A toy's grab needs a body that carries its worm and two jaws and slides 13 mm down out of the belly, then back up to a stop against it. Heights count from the belly's underside, positions from the worm's axis. The shaft in the belly is a round of 18.6 mm joined with a slot of 13 × 46.6 mm, long side along y, narrowing upward by half a degree. The worm is 14 mm across with a 6 mm bore, and its foot sits 1 mm below the datum. Jaws 4 mm thick, with teeth out to 9 mm radius, swing 98° on 2 × 12 mm pins along x at y = -14, 6.5 mm up, and y = 14, 8.1 mm up. Fully open, each jaw's finger, 4.6 mm high, leaves its pin outward at 20° below level and hangs up to 17 mm outside it. A lid 3.5 mm thick closes the top at 21.6 mm with two 2.5 × 10 mm screws at (3.1, 12.4) and (-3.1, -12.4). Its pegs, 2.6 × 5.7 mm and 1.5 mm long, enter the body at (3.1, 18.4) and (-3.1, -18.4), and its rim lands on the shaft, 10.3 mm up, at the end of the stroke. Loads passing below allow 8 mm under the belly; a child may pull down with 70 N. No slot may admit a 5 mm rod. Quantity: 100,000 a year.

The shaft sets the plan: an 18 mm barrel for the worm and a body of 12.4 × 46 mm for the jaws, 0.3 mm clear all round. It is moulded in ABS, and the walls are about 1.7 mm at the belly; draft thins the barrel to 1.3 mm at the top.

Each jaw has its own slot, 4.3 mm wide and opening to about 4.5 mm with draft, which keeps a 5 mm rod out. Each pin is held on both sides of its jaw. The pin holes are 1.98 mm for a press fit, and one slide in the mould forms both. The top of each slot also stops its jaw when fully open.

Under the belly the barrel widens into a lip 1.4 mm beyond its side. That is the upper stop, and it reaches only 2.8 mm down. The lower ends are rounded about the pivots.

A 5.7 mm spindle centres the worm. The lid's screws stand next to the barrel, close to the worm's thrust, and take 35 N each from a pull on the body itself. A pull on one open finger, 17 mm outside its pin, also drives the worm up against the lid, with 70 × 17 / 7.5 = 159 N at the teeth's pitch radius. The pin then drags the body down with 70 + 159 = 229 N, nearly all of it on the nearer screw. Its 4.5 mm of full thread shears out of ABS at about π × 2.5 × 4.5 × 20 MPa = 700 N, so it holds. Pockets core the thick ends.

The model, in CadQuery:

```python
"""Carrier, upright as in use; z = 0 lies 10.5 mm above the belly's underside."""

import math
import cadquery as cq

WALL = 1.8
CORE_DRAFT = 0.5
RUN = 0.3  # clearance where two mouldings move on each other
LEAD_IN = 0.3
SCREW_D = 2.5
PILOT_D = 2.0
BELLY_H = 10.5
STROKE, JAW_SWING = 13, 98
MODULE = 1
WHEEL_TEETH = 15
WORM_PITCH_D = 12
SHIFT = 0.5
LEAD, SECTOR_R = math.pi * MODULE, WHEEL_TEETH * MODULE / 2
SECTOR_TIP_R = SECTOR_R + (SHIFT + 1) * MODULE
WORM_D = WORM_PITCH_D + 2 * MODULE
WORM_CORE_D = 9.3
WORM_BORE = 6
PIVOT_Y, PIVOT_Z = WORM_PITCH_D / 2 + SECTOR_R + SHIFT * MODULE, {-1: -4, 1: -4 + LEAD / 2}
PIN_D = 2
PIN_GRIP = 0.02
JAW_T = 4.6
JAW_SLOT = 4.3
CHEEK_R = SECTOR_TIP_R + RUN
JAW_DROP = CHEEK_R + LEAD / 2 + JAW_T / 2
JAW_KNEE = (-7, -JAW_DROP)
CARRIER_D, CARRIER_W, CARRIER_L, CARRIER_R, CARRIER_WALL = 18, 12.4, 46, 1.5, 1.7
CARRIER_FOOT, SHAFT_TOP = PIVOT_Z[-1] - CHEEK_R, -0.2
LID_T = 3.5
LID_TOP = SHAFT_TOP + STROKE + WALL
CARRIER_FLOOR, CARRIER_TOP = CARRIER_FOOT + WALL, LID_TOP - LID_T
CARRIER_LIP = 1.4
SPINDLE_H = 3.5
LID_SCREW_Y = 12.4  # next to the worm, whose thrust they take when a hand pinches the jaws
LOW_POCKET_Y = 9.5
POCKET_FLOOR = (2, 3.6)
WEB_CORE_D, WEB_CORE_AT = 1.6, (CARRIER_W / 4, 9)  # cores the web between barrel and screw
POCKET_Y = (LID_SCREW_Y + SCREW_D / 2 + WALL, CARRIER_L / 2 - CARRIER_WALL)
POCKET_X = (CARRIER_WALL, CARRIER_W / 2 - CARRIER_WALL)
LID_SCREWS = [(s * CARRIER_W / 4, s * LID_SCREW_Y) for s in (-1, 1)]


def slope(degrees):
    return math.tan(math.radians(degrees))


def peg(d, z0, z1, draft=CORE_DRAFT):
    """A round pin that is d across at z0 and narrows toward z1; a negative draft widens it."""
    high = abs(z1 - z0)
    return cq.Workplane(obj=cq.Solid.makeCone(
        d / 2, d / 2 - high * slope(draft), high,
        cq.Vector(0, 0, z0), cq.Vector(0, 0, 1 if z1 > z0 else -1)))


def block(x, y, z, draft=CORE_DRAFT):
    """A block over the spans x and y at z[0] that narrows toward z[1]; a negative draft widens it."""
    long, wide, high, up = x[1] - x[0], y[1] - y[0], abs(z[1] - z[0]), z[1] > z[0]
    lean = high * slope(draft)
    base = cq.Plane((x[0], y[1] if up else y[0], z[0]), (1, 0, 0), (0, -1 if up else 1, 0))
    return cq.Workplane(base).wedge(long, high, wide, lean, lean, long - lean, wide - lean, centered=False)


def cheek_relief():
    # What rounds the carrier's lower ends about the pivots
    pivots = cq.Workplane("YZ", origin=(0, 0, PIVOT_Z[-1]))
    slot = pivots.slot2D(2 * PIVOT_Y + 2 * CHEEK_R, 2 * CHEEK_R).extrude(CARRIER_D, both=True)
    return (
        cq.Workplane("YZ", origin=(0, 0, PIVOT_Z[-1] - CHEEK_R))
        .rect(2 * CARRIER_L, 2 * CHEEK_R)
        .extrude(CARRIER_D, both=True)
        .cut(slot)
    )


def jaw_window(side):
    """How high the slot of that side's jaw is open to the outside; the finger meets its top when fully open."""
    droop = math.radians(180 - JAW_SWING - math.degrees(math.atan2(JAW_DROP, -JAW_KNEE[0])))
    return PIVOT_Z[side] - (CARRIER_L / 2 - CARRIER_WALL - PIVOT_Y) * math.tan(droop) + JAW_T / 2 / math.cos(droop)


# The plan of the carrier: a barrel for the worm, and a cheek on each side for a jaw
cheeks = cq.Sketch().rect(CARRIER_W, CARRIER_L).vertices().fillet(CARRIER_R)
upper = (
    cq.Workplane("XY", origin=(0, 0, -BELLY_H))
    .placeSketch(cheeks)
    .extrude(BELLY_H + CARRIER_TOP, taper=CORE_DRAFT)
    .union(peg(CARRIER_D, -BELLY_H, CARRIER_TOP))
)
lip = (
    cq.Workplane("XY", origin=(0, 0, CARRIER_FOOT))
    .circle(CARRIER_D / 2 + CARRIER_LIP)
    .extrude(-BELLY_H - CARRIER_FOOT)
)
lower = (
    cq.Workplane("XY", origin=(0, 0, CARRIER_FOOT))
    .placeSketch(cheeks)
    .extrude(-BELLY_H - CARRIER_FOOT)
    .union(lip)
)

# Holds worm and jaws, and slides in the belly's shaft; a lip under the belly is its upper stop
end = CARRIER_L / 2 - CARRIER_WALL
carrier = upper.union(lower).cut(cheek_relief())
carrier = carrier.faces(">Z").edges().chamfer(LEAD_IN)
barrel = peg(WORM_D + 2 * RUN, CARRIER_FLOOR, CARRIER_TOP, -CORE_DRAFT).edges("<Z").fillet(WALL / 2)
carrier = (
    carrier.cut(barrel)
    .union(peg(WORM_BORE - RUN, CARRIER_FLOOR, CARRIER_FLOOR + SPINDLE_H))
    .cut(peg(WORM_BORE / 2, CARRIER_FOOT, CARRIER_FLOOR + SPINDLE_H - 1.5))
)

for side, turn in ((1, 0), (-1, 180)):
    slot, window = (-JAW_SLOT, 0), jaw_window(side)
    cuts = [
        block(slot, (WORM_CORE_D / 2, end), (window, CARRIER_TOP), -CORE_DRAFT),
        block(slot, (WORM_CORE_D / 2, CARRIER_L), (window, CARRIER_FOOT), -CORE_DRAFT),
        block(POCKET_X, POCKET_Y, (CARRIER_TOP, POCKET_FLOOR[1])),
        peg(WEB_CORE_D, CARRIER_TOP, POCKET_FLOOR[1]).translate((*WEB_CORE_AT, 0)),
        block(POCKET_X, (LOW_POCKET_Y, end), (CARRIER_FOOT, POCKET_FLOOR[0])),
    ]
    for cut in cuts:
        carrier = carrier.cut(cut.rotate((0, 0, 0), (0, 0, 1), turn))

for x, y in LID_SCREWS:
    carrier = carrier.cut(peg(PILOT_D, CARRIER_TOP, POCKET_FLOOR[0] - 1).translate((x, y, 0)))

pin_holes = (
    cq.Workplane("YZ", origin=(-CARRIER_W / 2, 0, 0))
    .pushPoints([(s * PIVOT_Y, z) for s, z in PIVOT_Z.items()])
    .circle((PIN_D - PIN_GRIP) / 2)
    .extrude(CARRIER_W)
)

result = carrier.cut(pin_holes)
```
